- The fixed contact of a small knife switch: it must press on a sliding blade and pass up to 1.15 A at 3 V.
- Datum: the centre of a 2.5 mm rivet that holds it flat on a plastic wall. Directions are along and across the shut blade, which slopes 25° up to the right.
- The blade is 0.3 mm thick and lies on the same wall. Its lower edge stops 3.8 mm above the datum; it arrives from above, and its pivot is 13.6 mm to the left.
- A pip on the wall, 12.5 mm from that pivot, holds the blade up by 0.25 mm until it is almost shut, then clicks into a hollow in the blade.
- Below is a ledge parallel to the blade, 4.45 mm from the datum. To the right is an upright rib, 3.55 mm away. Both may be used against turning.
- A battery spring's eye sits under the same rivet's 4 mm head.
- Opened and shut by children, thousands of times.
- 50,000 a year.

Blade and jaw lie on the same wall, so the blade can only make pressure by lifting something springy by its own 0.3 mm. Phosphor bronze is both a spring and a good conductor, and 0.3 mm strip can be stamped.

The rivet clamps a 7 mm washer. A leaf 2.5 mm wide rises beside it, separated by a 0.6 mm slit, and laps 0.8 mm over the blade's edge. Its tip turns up 35° as a lip, so the blade slides under.

The leaf is free for 6.4 mm below the blade's edge. Lifted 0.3 mm by the shut blade, it sees 3 × 110,000 × 0.3 × 0.3 / (2 × 6.4²) = 360 MPa. Just before that, the pip still holds the blade up, by 0.25 × 8.2 / 12.5 = 0.16 mm at the leaf, and the blade's edge is 6.6 mm from the leaf's root. The leaf then sees at most 3 × 110,000 × 0.3 × 0.46 / (2 × 6.6²) = 520 MPa. The strip must therefore be of a spring temper, with a yield strength of at least 600 MPa.

A single rivet would let the jaw turn. Its straight foot stands 0.05 mm off the ledge, and an upright flank is as close to the rib.

The part in build123d (millimetres):

```python
"""Jaw. A washer with a springy leaf. The blade slides in under the leaf's lip; the straight foot and flank key it against the ledge and the rib."""

from math import cos, radians, sin
from build123d import *

CELL_PITCH = 15
EYELET_HOLE = 2.6
CONTACT_T = 0.3
BLADE_W = 5
BLADE_SHUT = 25
JAW_D = 7
JAW_FOOT = 4.4
LEAF_W, LEAF_SLIT, LEAF_ROOT, LEAF_LAP, LEAF_CORNER = 2.5, 0.6, 1.8, 0.8, 0.8
LIP_L, LIP_R, LIP_ANGLE = 1, 0.6, 35
JAW_HEEL = (JAW_D / 2 - JAW_FOOT * sin(radians(BLADE_SHUT))) / cos(radians(BLADE_SHUT))
LEAF_X = -JAW_D / 2 - LEAF_SLIT - LEAF_W
LEAF_END = CELL_PITCH * sin(radians(BLADE_SHUT)) - BLADE_W / 2 + LEAF_LAP


def polar(r, angle):
    return r * cos(radians(angle)), r * sin(radians(angle))


r = JAW_D / 2
with BuildPart() as jaw:
    with BuildSketch() as outline:
        Circle(r)
        foot = (LEAF_X, -JAW_FOOT), (JAW_HEEL, -JAW_FOOT)
        Polygon(*foot, polar(r, -BLADE_SHUT), (0, 0), (LEAF_X + LEAF_W, 0), (LEAF_X + LEAF_W, LEAF_END), (LEAF_X, LEAF_END), align=None)
        fillet([outline.vertices().sort_by_distance(corner)[0] for corner in foot], LEAF_CORNER)
        with Locations((-r - LEAF_SLIT / 2, LEAF_ROOT - JAW_FOOT + r)):
            SlotOverall(2 * r, LEAF_SLIT, rotation=90, mode=Mode.SUBTRACT)
        Circle(EYELET_HOLE / 2, mode=Mode.SUBTRACT)
    extrude(amount=CONTACT_T)
    revolve(jaw.faces().sort_by(Axis.Y)[-1], Axis((0, LEAF_END, CONTACT_T + LIP_R), (1, 0, 0)), LIP_ANGLE)
    lip = Vector(0, *polar(1, LIP_ANGLE))
    extrude(jaw.faces().sort_by(Axis((0, 0, 0), lip))[-1], amount=LIP_L, dir=lip)

result = jaw.part
```
